An artificial hip has an open front, behind which an oil damper works; this part closes it against knocks, dirt and clothing. Sizes run forward (x) and up (z) from the hip's upper hinge. The aluminium body is 46 mm wide, but only 42 mm ahead of a line through (36, −60), (46, −74), (56, −102) and (66, −134). An M3 thread opens at (61, −157), and its axis points forward and 25° down. The damper comes forward to x = 67 near z = −143. A link, 12 mm thick, swings out at the top between cheeks 18 mm apart, and its eye reaches x = 68.5 at z = −70. With the part in place, a fitter must reach two 2 mm hexagon sockets that face forward at (65, −111), 7.5 mm toward the outer side, and (66, −134), 7.5 mm toward the inner side. The clinic's fleet takes 200 a year.

The damper and the link's eye both stand further forward than the body, so the cover is a bulged shell and not a flat lid. It follows the body's curve 6.5 mm ahead of it up to about z = −125, and from there the distance narrows to 5.2 mm at the link's eye. This leaves about 0.4 mm at the damper's lowest corner.

Its sides drop into the body's 2 mm steps and finish flush at 46 mm, so no edge catches on cloth. The outer edges are rounded by 6.5 mm for the same reason. An 18 mm slot at the top lets the link through.

One M3 screw at the toe holds it, through a 9 mm boss that carries the clamping force to the body. Two 4.5 mm holes line up with the hexagon sockets, so damping is set without taking anything off.

The shape is curved both ways and carries only knocks. Sintered PA12 with a 1.8 mm wall makes it without a mould, and tumbling smooths the outside.

The part in build123d (millimetres):

```python
"""Hip cover."""

import math
from collections import namedtuple
from build123d import *

tan = lambda degrees: math.tan(math.radians(degrees))
SEAL_LEAD = 30
LOWER_BALL = (57, -70)
ROD_HEAD = (36, -64)
HIP_PIVOT = (42, -144)
HIP_W = 46
FORK_GAP = 18
HIP_BODY = [(19, -112, 10.5), (26.5, -147, 18), (48, -151, 14), (-16, -122, 80), (57, -70, 9), (8, -50, -43), (28, -93, 3)]
HIP_COVER_STEP = 2
HIP_COVER_DEPTH = 6.5
HIP_COVER_WALL = 1.8
HIP_COVER_SEAM = [(36, -60), (46, -74), (56, -102), (66, -134)]
HIP_COVER_NOSE, HIP_COVER_SCREW_SLOPE = (59.7, -68, 11.5), -25
RIB_X = 25
CHANNEL_Y = 7.5
LOWER_PORT_Z = 8.7
UPPER_PORT_Z = 31.5
THROTTLE_SPOTS = [(-CHANNEL_Y, UPPER_PORT_Z), (CHANNEL_Y, LOWER_PORT_Z)]  # stance, swing


def slanted(start, end):
    """A frame at start (x, z) whose z axis points at end, and the distance between them."""
    return Pos(start[0], 0, start[1]) * Rot(0, math.degrees(math.atan2(end[0] - start[0], end[1] - start[1])), 0), math.dist(start, end)


def point(frame, x=0, y=0, z=0):
    return (frame * Pos(x, y, z)).position


def way(frame, x=0, y=0, z=0):
    return point(frame, x, y, z) - point(frame)


def facing(at, direction):
    """A frame at a point, with its z axis along a direction."""
    return Plane(at, z_dir=direction).location


Z = Vector(0, 0, 1)
HIP_DAMPER_IN_HIP, HIP_DAMPER_L = slanted(HIP_PIVOT, ROD_HEAD)


def sketch(edges, plane):
    face = Face(Wire(edges))
    return plane * (face if face.normal_at().Z > 0 else -face)


def outline(corners, plane=Plane.XZ, broken=0.0):
    """A face through corners (x, y) or (x, y, radius). A bare number between two corners is the radius of an arc, positive where it turns left.
    broken: the chamfer on the plain outside corners of a turned section that runs counter-clockwise."""
    spots = [c for c in corners if isinstance(c, tuple)]
    bows = [n if not isinstance(n, tuple) else 0 for c, n in zip(corners, [*corners[1:], ()]) if isinstance(c, tuple)]
    ends, edges = [], []
    for k, c in enumerate(spots):
        p = Vector(c[:2])
        back, on = Vector(spots[k - 1][:2]) - p, Vector(spots[(k + 1) % len(spots)][:2]) - p
        a, b = back.normalized(), on.normalized()
        half = math.radians(a.get_angle(b)) / 2
        if len(c) > 2 and c[2]:
            ends.append((p + a * (c[2] / math.tan(half)), p + b * (c[2] / math.tan(half))))
            edges.append(Edge.make_three_point_arc(ends[-1][0], p + (a + b).normalized() * (c[2] / math.sin(half) - c[2]), ends[-1][1]))
        elif len(c) == 2 and broken and c[0] > 0 and b.cross(a).Z > 0.9 and min(back.length, on.length) > 2.2 * broken and not bows[k] and not bows[k - 1]:
            ends.append((p + a * broken, p + b * broken))
            edges.append(Edge.make_line(*ends[-1]))
        else:
            ends.append((p, p))
    for k, bow in enumerate(bows):
        a, b = ends[k][1], ends[(k + 1) % len(spots)][0]
        if bow:
            rise = math.copysign(abs(bow) - math.sqrt(bow**2 - ((b - a).length / 2) ** 2), bow)
            edges.append(Edge.make_three_point_arc(a, (a + b) / 2 + (b - a).normalized().cross(Z) * rise, b))
        elif (b - a).length > 1e-6:
            edges.append(Edge.make_line(a, b))
    return sketch(edges, plane)


def belt(circles, plane=Plane.XZ, grow=0.0):
    """A face whose edge runs counter-clockwise round circles (x, y, r), as a belt does; a negative r is a hollow, 0 a sharp corner."""
    circles = [(Vector(x, y), r + grow if r else 0) for x, y, r in circles]
    headings = [math.atan2((b - a).Y, (b - a).X) - math.acos((ra - rb) / (b - a).length) for (a, ra), (b, rb) in zip(circles, circles[1:] + circles[:1])]
    on = lambda k, angle: circles[k % len(circles)][0] + Vector(math.cos(angle), math.sin(angle)) * circles[k % len(circles)][1]
    edges = []
    for k, (_, r) in enumerate(circles):
        sweep = math.copysign((math.copysign(1, r) * (headings[k] - headings[k - 1])) % math.tau, r)
        if r:
            edges.append(Edge.make_three_point_arc(*(on(k, headings[k - 1] + sweep * f) for f in (0, 0.5, 1))))
        edges.append(Edge.make_line(on(k, headings[k]), on(k + 1, headings[k])))
    return sketch(edges, plane)


def oblong(x0, x1, y0, y1, plane=Plane.XY, r=0):
    return outline([(x0, y0, r), (x1, y0, r), (x1, y1, r), (x0, y1, r)], plane)


def disc(d, plane=Plane.XY, at=(0, 0)):
    return sketch([Edge.make_circle(d / 2, Plane(at))], plane)


def level(z):
    return Plane.XY.offset(z)


Bore = namedtuple("Bore", "kind at along d depth mouth thread pitch length", defaults=(0, 0, 0, 0))


def drilled(at, along, d, depth, mouth=0.0):
    """mouth: the width of the chamfer or countersink."""
    return Bore("drill", Vector(at), Vector(along), d, depth, mouth)


def sunk(at, along, d, depth):
    """A counterbore."""
    return Bore("sink", Vector(at), Vector(along), d, depth)


def drill(holes):
    """Cuts holes in the piece that is being built."""
    for h in holes:
        r = h.d / 2
        tip = r * tan(31) if h.kind in ("drill", "ream") or 0 < h.thread <= 8 else 0
        mouth = [(h.thread / 2, 0), (h.thread / 2, h.length), (r, h.length)] if h.thread else [(r + h.mouth, 0), (r, h.mouth / tan(SEAL_LEAD if h.kind == "cone" else 45))] if h.mouth else [(r, 0)]
        revolve(facing(h.at, h.along) * outline([(0, 0), *mouth, (r, h.depth), (0, h.depth + tip)]), Axis(h.at, h.along), mode=Mode.SUBTRACT)


spot = lambda x, z: Pos(x, 0, z)
HIP_COVER_SCREW = spot(*HIP_BODY[2][:2]) * Rot(0, 90 - HIP_COVER_SCREW_SLOPE, 0) * Pos(0, 0, HIP_BODY[2][2])


def cover_zone(plane, margin=0.0):
    return outline([*((x + margin, z) for x, z in HIP_COVER_SEAM), (90, HIP_COVER_SEAM[-1][1]), (90, -40), (HIP_COVER_SEAM[0][0], -40)], plane)


def hip_cover_solid(wall):
    with BuildPart() as solid:
        extrude(belt([*((x, z, r + HIP_COVER_DEPTH) for x, z, r in HIP_BODY[1:4]), HIP_COVER_NOSE, (30, -90, 10)], grow=-wall), HIP_W / 2 - wall, both=True)
        fillet([e for f in solid.faces().filter_by(Axis.Y) for e in f.edges()], HIP_COVER_DEPTH - wall)
    return solid.part


toe = HIP_BODY[2]
with BuildPart() as cover:
    add(hip_cover_solid(0))
    add(hip_cover_solid(HIP_COVER_WALL), mode=Mode.SUBTRACT)
    extrude(belt([*HIP_BODY[:5], (HIP_BODY[0][0], *HIP_BODY[4][1:])], grow=0.2), HIP_W / 2 - HIP_COVER_STEP + 0.2, both=True, mode=Mode.SUBTRACT)
    extrude(belt(HIP_BODY, grow=0.2) - cover_zone(Plane.XZ, 0.2), HIP_W, both=True, mode=Mode.SUBTRACT)
    extrude(HIP_COVER_SCREW * disc(9), HIP_COVER_DEPTH - 1)
    extrude(outline([(0, -40), (0, -180), (toe[0] + 18, -180), (toe[0] + 16, toe[1] - 15), (toe[0] + 4, toe[1] - 6), (HIP_COVER_SEAM[1][0], -100), HIP_COVER_SEAM[1], (HIP_COVER_NOSE[0] - 4, -55), (HIP_COVER_NOSE[0] - 4, -40)]), HIP_W, both=True, mode=Mode.SUBTRACT)
    extrude(oblong(40, HIP_COVER_NOSE[0] + 4, -FORK_GAP / 2, FORK_GAP / 2, level(LOWER_BALL[1]), 3), 20, mode=Mode.SUBTRACT)
    drill([drilled(point(HIP_DAMPER_IN_HIP, 40, *at), way(HIP_DAMPER_IN_HIP, -1), 4.5, 40 - RIB_X) for at in THROTTLE_SPOTS])  # to reach the throttles
    drill([sunk(point(HIP_COVER_SCREW, z=10), way(HIP_COVER_SCREW, z=-1), d, depth) for d, depth in ((6.2, 8), (3.4, 11))])

result = cover.part
```
